The top cover of a vertical post on a surgical holder arm. It hides a circuit board and carries three keys for the staff. One per robot, 100 a year.

Heights are from the top of the collar that surrounds it; the front faces the patient.

- Collar: two half shells, 72 mm inside, with a 67 mm opening in their 2 mm top. One screw (2.2 mm, thread-forming) comes in from each side at −16 mm.
- Inside: a 56 mm brake up to −16 mm, a 47 mm round board at 21 to 22.6 mm, and above it the keypad's looped lead up to 56 mm. The lead is 1 mm thick and goes down past the board's front edge to a socket underneath.
- A cable of 6.5 mm leaves at the front and another at the back, at −9.5 mm. Both are plugged in before the cap goes on. Round the rear one the collar has a boss, 17 mm square, that reaches in to 33.2 mm from the post's axis.
- Keypad: 17 × 49 mm, glued upright on the front, centred at 31 mm. Its plug, 13.9 × 4.5 mm, must pass inward.
- It is wiped with disinfectant, and must come off for service.

At 100 a year and with this many openings, I print it in PA12 from powder and paint it. The wall is 2 mm.

The upper part is 54 mm outside and 50 mm inside, which clears the board by 1.5 mm all round and lets the lead down past its front edge; it rises to 63 mm for the lead's loop. At the collar it widens to a 66 mm neck in the opening and a 71.4 mm skirt below. The skirt can't pass the opening, so the two shells hold the cap down once they are closed.

A skirt of 72 mm, like the collar's inside, would have no play. Powder printing holds about ±0.3 mm on each, so a large cap would keep the shells from closing. The 0.6 mm between them takes up both errors but no paint, so the skirt's outside stays bare.

The skirt is 5.7 mm thick, which gives the side screws enough plastic to cut a thread in; their holes are 1.7 mm. Inside it the brake has 2 mm of room.

A slot 24 mm wide, open at the bottom, runs from front to back, so the cap comes straight down over both plugged cables. At the back the skirt is cut flat at 32.6 mm from the axis, through the neck as well, to clear the cable's boss by 0.6 mm. A flat at 33 mm, where the neck ends anyway, would leave only 0.2 mm, and at ±0.3 mm on each part the two could meet and keep the shells from closing. The flat stays free of paint too.

The keypad sits in a flat recess, 18 × 50 mm and 0.5 mm deep, with a 6 × 15 mm slot for its plug.

CAD program (build123d, mm):

```python
"""Post cap.

The collar's top, from which the brief counts heights, is at z = 700. The post's axis is at x = 0, y = -453, and the front faces -y.
"""

import math
from build123d import *

WALL = 2  # of the cap and of the collar
POST_Y = -453
COLLAR_D = 76
COLLAR_Z = (655, 700)
CAP_D, CAP_TOP, KEYS_Z = 54, 763, 731
COLLAR_SCREW_Z = 684
SKIRT_PLAY = 0.6  # on the diameter, between skirt and collar; the skirt's outside and its flat stay free of paint
BRAKE_ROOM = 60  # the skirt's inside
ADD = Mode.ADD
CUT = Mode.SUBTRACT


def sin(degrees):
    return math.sin(math.radians(degrees))


def cos(degrees):
    return math.cos(math.radians(degrees))


def point(axis, a, b, h):
    """(a, b) are (y, z) for axis X, (x, z) for Y and (x, y) for Z; h lies along the axis."""
    return Vector(*{"X": (h, a, b), "Y": (a, h, b), "Z": (a, b, h)}[axis])


def outline(corners, axis="Z", h=0):
    """A face through corners (a, b) or (a, b, radius)."""
    spots, edges, ends = [point(axis, c[0], c[1], h) for c in corners], [], []
    for k, (corner, p) in enumerate(zip(corners, spots)):
        radius = corner[2] if len(corner) > 2 else 0
        u, v = (spots[k - 1] - p).normalized(), (spots[(k + 1) % len(spots)] - p).normalized()
        half = u.get_angle(v) / 2
        leg = radius * cos(half) / sin(half)
        ends.append((p + u * leg, p + (u + v).normalized() * (radius / sin(half) - radius) if radius else None, p + v * leg))
    for (a, middle, b), following in zip(ends, ends[1:] + ends[:1]):
        if middle is not None:
            edges.append(Edge.make_three_point_arc(a, middle, b))
        if (following[0] - b).length > 1e-6:
            edges.append(Edge.make_line(b, following[0]))
    return Face(Wire(edges))


def oblong(a0, a1, b0, b1, radius=0):
    return [(a0, b0, radius), (a1, b0, radius), (a1, b1, radius), (a0, b1, radius)]


def prism(corners, axis, h0, h1, mode=ADD, at=Location(), edge=0):
    """Extrudes an outline from h0 to h1; edge rounds the rims of both ends."""
    solid = Solid.extrude(outline(corners, axis, h0), point(axis, 0, 0, h1 - h0))
    if edge:
        rims = solid.faces().sort_by({"X": Axis.X, "Y": Axis.Y, "Z": Axis.Z}[axis])
        solid = solid.fillet(edge, rims[0].edges() + rims[-1].edges())
    add(at * solid, mode=mode)


def rod(d, axis, h0, h1, centre=(0, 0), mode=ADD, at=Location()):
    add(at * Solid.make_cylinder(d / 2, abs(h1 - h0), Plane(point(axis, *centre, min(h0, h1)), z_dir=point(axis, 0, 0, 1))), mode=mode)


def turned(section, mode=ADD, at=Location()):
    """Revolves a section of corners (diameter, z) or (diameter, z, radius) about z."""
    revolve(at * outline([(c[0] / 2, *c[1:]) for c in section], "Y"), axis=Axis.Z.located(at), mode=mode)


top, skirt, inside, here = COLLAR_Z[1], COLLAR_D - 2 * WALL - SKIRT_PLAY, CAP_D - 2 * WALL, Pos(0, POST_Y, 0)
face = POST_Y - CAP_D / 2 - 1.5
with BuildPart() as cap:
    turned([(0, CAP_TOP), (CAP_D, CAP_TOP, 4), (CAP_D, top, 3), (CAP_D + 12, top), (CAP_D + 12, top - 2.3), (skirt, top - 2.3, 0.5), (skirt, 679), (0, 679)], at=here)
    prism(oblong(-10.5, 10.5, KEYS_Z - 27, KEYS_Z + 27, 7), "Y", face, POST_Y - 20)
    turned([(0, CAP_TOP - WALL), (inside, CAP_TOP - WALL, 2), (inside, top - 4), (BRAKE_ROOM, top - 8), (BRAKE_ROOM, 678), (0, 678)], CUT, here)
    prism(oblong(-9, 9, KEYS_Z - 25, KEYS_Z + 25, 6), "Y", face - 1, face + 0.5, CUT)
    prism(oblong(-3, 3, KEYS_Z - 7.5, KEYS_Z + 7.5), "Y", face, POST_Y - 20, CUT)  # the keypad's plug, 13.9 x 4.5, passes here
    prism(oblong(-12, 12, 670, top - 3.5), "Y", POST_Y - 40, POST_Y + 40, CUT)  # it comes down over the cables at the back and the front
    prism(oblong(-20, 20, 670, top + 1), "Y", POST_Y + CAP_D / 2 + 5.6, POST_Y + 40, CUT)  # a flat through skirt and neck clears the boss round the rear cable by 0.6
    rod(1.7, "X", -40, 40, (POST_Y, COLLAR_SCREW_Z), CUT)

result = cap.part
```
